Rear end of a servo motor: carries the rear bearing, encoder and connectors. 10,000 a year.

Datum: housing's rear face on the shaft axis; z rearward, y up, x right seen from behind.

- Housing: 140 mm square, corners cut back 24 mm; bore 132 H7, 9 deep; M5 threads at (±61.5, ±36).
- Bearing 52 × 15, z 13 to 28, must slide but not creep; wave spring behind it works at 2.4 mm.
- Encoder: 56 mm across, up to z 60; M3 fixings at (±33.5, 0), z 35.
- Lid: seat at z 56, spigot 99 mm, M4 at (±40, ±40).
- Connectors on a face at y 70, z 25: M40 at x -20 (four M4, 32 mm square); M23 at x 28 (four M3, 19.8 mm square).
- Winding leads go to the M40, eight encoder wires to the M23, kept apart; one M4 earth point.
- Fan cowl, where fitted: held by nuts 61 mm from the axis, one each at left, right and bottom.
- Loads: 270 N radial, 175 N axial; 105 °C; IP65.

One piece has to hold a bearing seat, a sealed chamber, two wire ways and a connector platform. At 10,000 a year that calls for die-cast A380, with a slide for the connector ports. The seats carry 0.5 mm of stock for turning.

A 3.5 mm bulkhead carries the bearing hub, with four ribs out to the chamber wall. The flange plate is 4 mm thick between 8 mm screw pads.

The bearing seat is bored to H6 so that the ring slides. A groove 16 mm behind the datum takes an O-ring that stops creep. The spring seat at 30.4 mm gives the spring its 2.4 mm.

Wires run in two cast passages under the platform, with a 4.8 mm partition between them. A 15 × 8 mm window lets the encoder's wires in. The 8 mm spigot carries its own O-ring groove, and two shallow notches in the rim take a blade to lift the lid.

CAD program (CadQuery, mm):

```python
"""Rear shield."""

import math
import cadquery as cq

SLIP = 0.04
LEAD_IN = 0.5
STOCK = 0.5
DRAFT, CORE_DRAFT, CAST_FILLET, RIB = 1.5, 2.5, 1.5, 3
REAR_BEARING = (25, 52, 15)
CREEP_ORING, CREEP_GROOVE_AT, CREEP_GROOVE_D = (51.5, 1.5), 16, 54.6  # squeezed 13%: the rear outer ring slides, but doesn't creep round
REAR_ORING = (129, 1.5)
GLAND_DEPTH, GLAND_WIDTH = 0.8, 1.4  # O-ring grooves, in cords
TAP_DRILL = {3: 2.5, 4: 3.3, 5: 4.2, 12: 10.2}
CLEARANCE = {3: 3.4, 4: 4.5, 5: 5.5}
DRILL_POINT = 140
FRAME, CHANNEL_AT, CHANNEL_R, EDGE_R = 140, 46, 9, 0.8
REAR_REGISTER = 132
ORING_LEAD = (0.6, 1.5)
SHIELD_SCREWS = [(x, y) for x in (-61.5, 61.5) for y in (-36, 36)]
SPIGOT_LENGTH, SPIGOT_GROOVE_AT = 8, 3
PLATE_T, PAD_T, PAD_FROM = 4, 8, 28.5
PAD_BOSS_AT, PAD_BOSS_R = (51, 22), 3.5
CHAMBER_LENGTH, CHAMBER_ROOT_R, CHAMBER_R = 56, 54.5, 53
EAR_AT, EAR_R, EAR_TAPER, EAR_FLANK, EAR_BLEND = 40, 5.5, 3, 12, 2
LID_SCREWS = [(x, y) for x in (-EAR_AT, EAR_AT) for y in (-EAR_AT, EAR_AT)]
PLATFORM_W, PLATFORM_LENGTH = 84, 45
LUG_W, LUG_LENGTH, LUG_SLOT, LUG_CHAMFER = 17.5, 29, 5.6, 1.5  # slotted lugs take the nuts of a fan cowl
LUG_NUT_W, LUG_NUT_T, LUG_NUT_AT = 9.5, 8, 61
LUG_SIDES = (0, 180, 270)
ELBOW_AT, POWER_X, FEEDBACK_X = 25, -20, 28
POWER_PORT, FEEDBACK_PORT = 28.5, 18
SEAT_RELIEF = (14.5, 1.2)  # width and depth of the trough between the two elbows' seats
REAR_SPIGOT_INSIDE_R, BRAKE_ROOM_R, BULKHEAD_AT, BULKHEAD_T = 62.5, 50, 12, 3.5
REAR_HUB_R, REAR_HUB_END, SPRING_SEAT, REAR_HUB_HOLE = 30.5, 33.5, 30.4, 40
LID_REGISTER, LID_REGISTER_DEPTH = 99, 7
PRY_NOTCHES, PRY_NOTCH_D, PRY_NOTCH_DEPTH = ((57, 105), (57, 285)), 12, 1.2  # radius and angle; a blade lifts the lid there
PASSAGE_R, PASSAGE_FLOOR, PASSAGE_W, PASSAGE_END, PARTITION = (32, 62.4), 21, 78, 40.5, 4.8  # cast ways for the leads, one under each elbow
WINDOW_AT, WINDOW = 40.7, (15, 8)  # for the encoder's lead
PLATFORM_CORNER, CORNER_CORE_AT, CORNER_CORE_D, CORNER_CORE_DEPTHS = ((13, 67.7), (39.3, 67.7), (39.3, 56)), (37.5, 58.3), 4.6, (16, 10)
PLATFORM_POCKETS, PLATFORM_RECESS, EAR_CORE_D = ((1, 10), (-1, 4.5)), 3.5, 8.5  # side and depth of the pockets in its front
ARM_BOSS_X, ARM_BOSS_D, ARM_SEAT, REAR_RIB_END, REAR_RIBS = 33.5, 7, 35, 30, (207, 250, 290, 333)
EARTH_AT, EARTH_SEAT, EARTH_BOSS_D = (-40, -9), 6, 8.5
M4_THREAD, M4_DRILL, M3_THREAD, M3_DRILL = 8, 9.5, 6.5, 8  # depths
FOOT_THREAD, FOOT_DRILL = 7.2, 8.4  # the power elbow's holes stop short of the passages
CORED_LEAD = 2.7  # depth in drill diameters
BOARD_TURN = 45
POWER_FOOT = 40
POWER_HOLES = 32
FEEDBACK_FOOT = 25
FEEDBACK_HOLES = 19.8


def tan(degrees):
    return math.tan(math.radians(degrees))


def polar(radius, degrees):
    return radius * math.cos(math.radians(degrees)), radius * math.sin(math.radians(degrees))


def square_pattern(side):
    return [(x * side / 2, y * side / 2) for x, y in ((-1, -1), (1, -1), (1, 1), (-1, 1))]


def outline(points):
    """A sketch through (u, v) corners; a third number rounds that corner."""
    anticlockwise = sum(a[0] * b[1] - a[1] * b[0] for a, b in zip(points, points[1:] + points[:1])) > 0
    corners = [p[:2] for p in (points if anticlockwise else points[::-1])]
    face = cq.Sketch().polygon([*corners, corners[0]])
    for u, v, radius in (p for p in points if len(p) == 3):
        face = face.reset().vertices(cq.selectors.NearestToPointSelector((u, v, 0))).fillet(radius)
    return face


def rounded(width, height, radius):
    return cq.Sketch().rect(width, height).vertices().fillet(radius)


def section(points):
    """Half a section through (radius, z) corners, revolved about Z."""
    return cq.Workplane("XZ").placeSketch(outline(points)).revolve(360, (0, 0, 0), (0, 1, 0))


def cone(low_r, high_r, low, high):
    """A cone about Z between two heights."""
    return cq.Workplane(obj=cq.Solid.makeCone(low_r, high_r, high - low, cq.Vector(0, 0, low)))


def copies(tool, points, plane="XY"):
    """The same body at each point of a plane."""
    return cq.Workplane(plane).pushPoints(points).eachpoint(lambda loc: tool.val().moved(loc), True)


def turned(tool, angles):
    """The same body at each angle about Z."""
    return cq.Workplane("XY").newObject([tool.val().rotate(cq.Vector(0, 0, 0), cq.Vector(0, 0, 1), angle) for angle in angles])


def tapped_hole(size, thread, drilled):
    """The room of a blind tapped hole, down from z = 0."""
    core = TAP_DRILL[size] / 2
    return section([(0, 0), (size / 2, 0), (size / 2, -thread), (core, -thread), (core, -drilled), (0, -drilled - core / tan(DRILL_POINT / 2))])


def spigot_corners(register, length, groove_at, cord, seat=0, play=SLIP):
    """A spigot that points to -z from its seat, with its O-ring groove and lead-in."""
    r, root, far = (register - play) / 2, register / 2 - GLAND_DEPTH * cord, groove_at + GLAND_WIDTH * cord
    return [(r, seat), (r, seat - groove_at), (root, seat - groove_at), (root, seat - far), (r, seat - far), (r, seat - length + LEAD_IN), (r - LEAD_IN, seat - length)]


def frame_outline():
    """The square of the frame with a channel at each corner for the mounting screws."""
    h, c, r = FRAME / 2, CHANNEL_AT, CHANNEL_R
    return outline([(h, -c), (h, c), (c, c, r), (c, h), (-c, h), (-c, c, r), (-h, c), (-h, -c), (-c, -c, r), (-c, -h), (c, -h), (c, -c, r)])


def ears(radius, low, high):
    """Four ribs on the diagonals, each round about a lid screw, with flanks that run into the chamber."""
    apex, root = EAR_AT * math.sqrt(2) + radius / math.sin(math.radians(EAR_FLANK)), CHAMBER_R - 8
    half = (apex - root) * tan(EAR_FLANK)
    ear = (
        cq.Workplane("XY", origin=(0, 0, low))
        .placeSketch(outline([(root, -half), (apex, 0, radius), (root, half)]))
        .extrude(high - low, taper=EAR_TAPER)
    )
    return turned(ear, [45 + 90 * k for k in range(4)])


def eared_drum(low, high, root_r, rim_r, ear_r):
    """A drafted drum with the four ears blended into it."""
    return (
        turned(cone(root_r, rim_r, low, high), [45])
        .union(ears(ear_r, low, high))
        .edges()
        .filter(lambda e: low + 1 < e.Center().z < high - 1 and math.hypot(e.Center().x, e.Center().y) < root_r)
        .fillet(EAR_BLEND)
    )


def passage_outlines():
    """The two ways under the platform, with a partition between them."""
    return (
        cq.Sketch()
        .push([(0, PASSAGE_FLOOR + FRAME / 2)])
        .rect(PASSAGE_W, FRAME)
        .reset()
        .circle(PASSAGE_R[1], mode="i")
        .circle(PASSAGE_R[0], mode="s")
        .push([(POWER_X + POWER_HOLES / 2, 0)])
        .rect(PARTITION, 2 * FRAME, mode="s")
        .reset()
        .vertices()
        .fillet(CAST_FILLET + 1)
    )


def cored_lead(size):
    """The pin that starts a tapped hole, down from z = 0."""
    return cone(TAP_DRILL[size] / 2 - 0.4, TAP_DRILL[size] / 2 + 0.1, -CORED_LEAD * TAP_DRILL[size], 0)


def pad_boss():
    """A round boss at the chamber's root, beside a screw pad."""
    return section([(0, 0), (PAD_BOSS_R, 0), (PAD_BOSS_R - 0.4, PAD_T - PLATE_T, CAST_FILLET), (0, PAD_T - PLATE_T)])


PLATFORM = cq.Plane(origin=(0, FRAME / 2, ELBOW_AT), xDir=(1, 0, 0), normal=(0, 1, 0))


def cut_elbow_ports(body):
    """The two tapered ways down from the platform, and the leads of the screw holes round them."""
    for x, d, depth in ((POWER_X, POWER_PORT, 22), (FEEDBACK_X, FEEDBACK_PORT, 23)):
        body = body.cut(copies(cone(d / 2 - (depth + 2) * tan(DRAFT), d / 2, -depth, 2), [(x, 0)], PLATFORM))
    for x, holes, size in ((POWER_X, POWER_HOLES, 4), (FEEDBACK_X, FEEDBACK_HOLES, 3)):
        body = body.cut(copies(cored_lead(size), [(x + u, v, 1.2) for u, v in square_pattern(holes)], PLATFORM))
    return body


def rear_casting():
    """As the two die halves form it; a slide opens the elbow ports."""
    rim, floor, spigot_end = CHAMBER_LENGTH + STOCK, BULKHEAD_AT + BULKHEAD_T, -SPIGOT_LENGTH - STOCK

    # Plate, thinned between the screw pads on three sides
    casting = cq.Workplane("XY", origin=(0, 0, -STOCK)).placeSketch(frame_outline()).extrude(PAD_T + STOCK, taper=DRAFT)
    thinning = cq.Workplane("XY", origin=(FRAME / 2 - 10, 0, PAD_T)).rect(40, 2 * PAD_FROM).extrude(PLATE_T - PAD_T, taper=5)
    casting = casting.cut(turned(thinning, LUG_SIDES))
    platform_h = FRAME / 2 - EAR_AT + 2
    casting = casting.union(
        cq.Workplane("XY", origin=(0, FRAME / 2 + 0.8 - platform_h / 2, -STOCK))
        .rect(PLATFORM_W, platform_h)
        .extrude(PLATFORM_LENGTH + STOCK, taper=0.7)
    )
    relief_x = (POWER_X + POWER_FOOT / 2 + FEEDBACK_X - FEEDBACK_FOOT / 2) / 2
    casting = casting.cut(
        cq.Workplane("XY", origin=(relief_x, FRAME / 2 - SEAT_RELIEF[1] + 3, PLATFORM_LENGTH))
        .placeSketch(rounded(SEAT_RELIEF[0], 6, 1))
        .extrude(PLATE_T - PLATFORM_LENGTH, taper=0.7)
    )

    # Chamber, ears, lugs and spigot
    casting = casting.union(eared_drum(PLATE_T, rim, CHAMBER_ROOT_R, CHAMBER_R, EAR_R + (CHAMBER_LENGTH - PLATE_T) * tan(EAR_TAPER)))
    lug = (
        cq.Workplane("XY", origin=(FRAME / 2 - 0.3 - 10, 0, PLATE_T))
        .placeSketch(rounded(20, LUG_W, EDGE_R))
        .extrude(LUG_LENGTH - PLATE_T, taper=1)
    )
    casting = casting.union(turned(lug, LUG_SIDES))
    tip = (
        cq.Workplane("XZ")
        .polyline([(FRAME / 2 - LUG_CHAMFER - 1, LUG_LENGTH), (FRAME / 2, LUG_LENGTH - LUG_CHAMFER - 1), (FRAME / 2, LUG_LENGTH)])
        .close()
        .extrude(LUG_W, both=True)
    )
    casting = casting.cut(turned(tip, LUG_SIDES))
    casting = casting.union(copies(pad_boss(), [(x * PAD_BOSS_AT[0], y * PAD_BOSS_AT[1], PLATE_T) for x in (-1, 1) for y in (-1, 1)]))
    nut = (
        cq.Workplane("XY", origin=(LUG_NUT_AT, 0, LUG_LENGTH))
        .placeSketch(rounded(LUG_NUT_T + 1, LUG_NUT_W + 1, 1.2))
        .extrude(PAD_T - LUG_LENGTH, taper=DRAFT)
    )
    slot = cq.Workplane("XY", origin=(LUG_NUT_AT + 6, 0, LUG_LENGTH)).rect(12, LUG_SLOT + 1).extrude(PAD_T - LUG_LENGTH, taper=DRAFT)
    casting = casting.cut(turned(nut, LUG_SIDES)).cut(turned(slot, LUG_SIDES))
    casting = casting.union(cone(REAR_REGISTER / 2 + STOCK, REAR_REGISTER / 2 + STOCK + 0.3, spigot_end, -STOCK))

    # Motor side, bearing pocket and encoder chamber
    bearing, hole, register = REAR_BEARING[1] / 2 - STOCK, REAR_HUB_HOLE / 2, LID_REGISTER / 2 - STOCK
    casting = casting.cut(section([
        (0, spigot_end), (REAR_SPIGOT_INSIDE_R + 0.4, spigot_end), (REAR_SPIGOT_INSIDE_R, -STOCK), (BRAKE_ROOM_R + 0.6, -STOCK), (BRAKE_ROOM_R, BULKHEAD_AT, CAST_FILLET),
        (bearing + 0.2, BULKHEAD_AT), (bearing - 0.5, SPRING_SEAT - STOCK, 1), (hole, SPRING_SEAT - STOCK), (hole + 0.3, REAR_HUB_END), (REAR_HUB_R, REAR_HUB_END, 1),
        (REAR_HUB_R + 0.8, floor, CAST_FILLET), (register - 1, floor, CAST_FILLET), (register + 0.1, rim), (0, rim),
    ]))

    # Ribs, torque arm bosses and earth boss
    rib_length = register - REAR_HUB_R + 4
    rib = (
        cq.Workplane("XY", origin=(REAR_HUB_R - 2 + rib_length / 2, 0, floor - 1))
        .rect(rib_length, RIB + 1)
        .extrude(REAR_RIB_END - floor + 1, taper=CORE_DRAFT)
    )
    casting = casting.union(turned(rib, REAR_RIBS))
    arm_boss = cone(ARM_BOSS_D / 2 + 0.6, ARM_BOSS_D / 2, floor - 1 + STOCK, ARM_SEAT + STOCK)
    casting = casting.union(copies(arm_boss, [(ARM_BOSS_X, 0), (-ARM_BOSS_X, 0)]))
    casting = casting.union(copies(cone(EARTH_BOSS_D / 2, EARTH_BOSS_D / 2 + 0.3, EARTH_SEAT, BULKHEAD_AT + 1), [EARTH_AT]))
    casting = casting.union(copies(cone(EARTH_BOSS_D / 2, EARTH_BOSS_D / 2 - 0.6, BULKHEAD_AT + 1, EARTH_SEAT + M4_DRILL + 3), [EARTH_AT]))

    # Lead passages under their hood, and the window to the encoder
    hood = (
        cq.Sketch()
        .push([(0, PASSAGE_FLOOR - RIB + FRAME / 2)])
        .rect(FRAME, FRAME)
        .reset()
        .circle(CHAMBER_R - 1, mode="i")
        .circle(REAR_HUB_R - 1.5, mode="s")
    )
    casting = casting.union(cq.Workplane("XY", origin=(0, 0, floor - 1)).placeSketch(hood).extrude(PASSAGE_END + RIB - floor + 1, taper=DRAFT))
    casting = casting.cut(cq.Workplane("XY", origin=(0, 0, -STOCK)).placeSketch(passage_outlines()).extrude(PASSAGE_END + STOCK, taper=1.1))
    window = cq.Workplane("XY", origin=(WINDOW_AT, 0, PASSAGE_END + RIB)).slot2D(*WINDOW, 90).extrude(-RIB, taper=5)
    casting = casting.cut(turned(window, [BOARD_TURN]))

    # Cores that lighten the ears and the platform's corners
    casting = casting.cut(copies(cone(EAR_CORE_D / 2, EAR_CORE_D / 2 - 1.3, -STOCK, PASSAGE_END), LID_SCREWS))
    casting = casting.cut(copies(cored_lead(4), [(x, y, rim) for x, y in LID_SCREWS]))

    def corner(side, z):
        return cq.Workplane("XY", origin=(0, 0, z)).placeSketch(outline([(side * x, y, 1.4) for x, y in PLATFORM_CORNER]))

    for side, depth in PLATFORM_POCKETS:
        casting = casting.cut(corner(side, -STOCK).extrude(depth + STOCK, taper=CORE_DRAFT + 1))
    casting = casting.cut(corner(1, PLATFORM_LENGTH).extrude(-PLATFORM_RECESS, taper=2 * CORE_DRAFT))
    front, back = CORNER_CORE_DEPTHS
    core_r = CORNER_CORE_D / 2
    core_points = [(side * CORNER_CORE_AT[0], CORNER_CORE_AT[1]) for side in (-1, 1)]
    casting = casting.cut(copies(cone(core_r, core_r - front * tan(CORE_DRAFT), -STOCK, front - STOCK), core_points))
    casting = casting.cut(copies(cone(core_r - back * tan(CORE_DRAFT), core_r, PLATFORM_LENGTH - back, PLATFORM_LENGTH), core_points))
    return casting


def rear_bearing_bore():
    seat = REAR_BEARING[1] / 2
    return [(seat + LEAD_IN, BULKHEAD_AT), (seat, BULKHEAD_AT + LEAD_IN), (seat, SPRING_SEAT)]


def lid_register_bore():
    return [(LID_REGISTER / 2 + ORING_LEAD[0], CHAMBER_LENGTH), (LID_REGISTER / 2, CHAMBER_LENGTH - ORING_LEAD[1]), (LID_REGISTER / 2, CHAMBER_LENGTH - LID_REGISTER_DEPTH)]


shield = cut_elbow_ports(rear_casting())
shield = shield.cut(section([(FRAME, 0), *spigot_corners(REAR_REGISTER, SPIGOT_LENGTH, SPIGOT_GROOVE_AT, REAR_ORING[1]), (0, -SPIGOT_LENGTH), (0, -20), (FRAME, -20)]))
shield = shield.cut(section([(0, BULKHEAD_AT), *rear_bearing_bore(), (0, SPRING_SEAT)]))
shield = shield.cut(section([(FRAME, CHAMBER_LENGTH), *lid_register_bore(), (0, CHAMBER_LENGTH - LID_REGISTER_DEPTH), (0, CHAMBER_LENGTH + 5), (FRAME, CHAMBER_LENGTH + 5)]))
shield = shield.cut(cq.Workplane("XY", origin=(0, 0, CREEP_GROOVE_AT)).circle(CREEP_GROOVE_D / 2).extrude(GLAND_WIDTH * CREEP_ORING[1]))
shield = shield.cut(
    cq.Workplane("XY", origin=(0, 0, CHAMBER_LENGTH))
    .pushPoints([polar(*at) for at in PRY_NOTCHES])
    .circle(PRY_NOTCH_D / 2)
    .extrude(-PRY_NOTCH_DEPTH)
)
shield = shield.cut(cq.Workplane("XY").pushPoints(SHIELD_SCREWS).circle(CLEARANCE[5] / 2).extrude(PAD_T + 1))
shield = shield.cut(copies(tapped_hole(4, M4_THREAD, M4_DRILL), [(x, y, CHAMBER_LENGTH) for x, y in LID_SCREWS]))

arm_points = [(ARM_BOSS_X, 0), (-ARM_BOSS_X, 0)]
shield = shield.cut(cq.Workplane("XY", origin=(0, 0, ARM_SEAT)).pushPoints(arm_points).circle(ARM_BOSS_D / 2 + 1).extrude(2))
shield = shield.cut(copies(tapped_hole(3, M3_THREAD, M3_DRILL), [(x, y, ARM_SEAT) for x, y in arm_points]))

earth = cq.Plane(origin=(*EARTH_AT, EARTH_SEAT), xDir=(1, 0, 0), normal=(0, 0, -1))
shield = shield.cut(copies(tapped_hole(4, M4_THREAD, M4_DRILL), [(0, 0)], earth))

shield = shield.cut(cq.Workplane(PLATFORM).rect(FRAME, FRAME).extrude(5))
shield = shield.cut(copies(tapped_hole(4, FOOT_THREAD, FOOT_DRILL), [(POWER_X + u, v) for u, v in square_pattern(POWER_HOLES)], PLATFORM))
shield = shield.cut(copies(tapped_hole(3, M3_THREAD, M3_DRILL), [(FEEDBACK_X + u, v) for u, v in square_pattern(FEEDBACK_HOLES)], PLATFORM))

result = shield
```
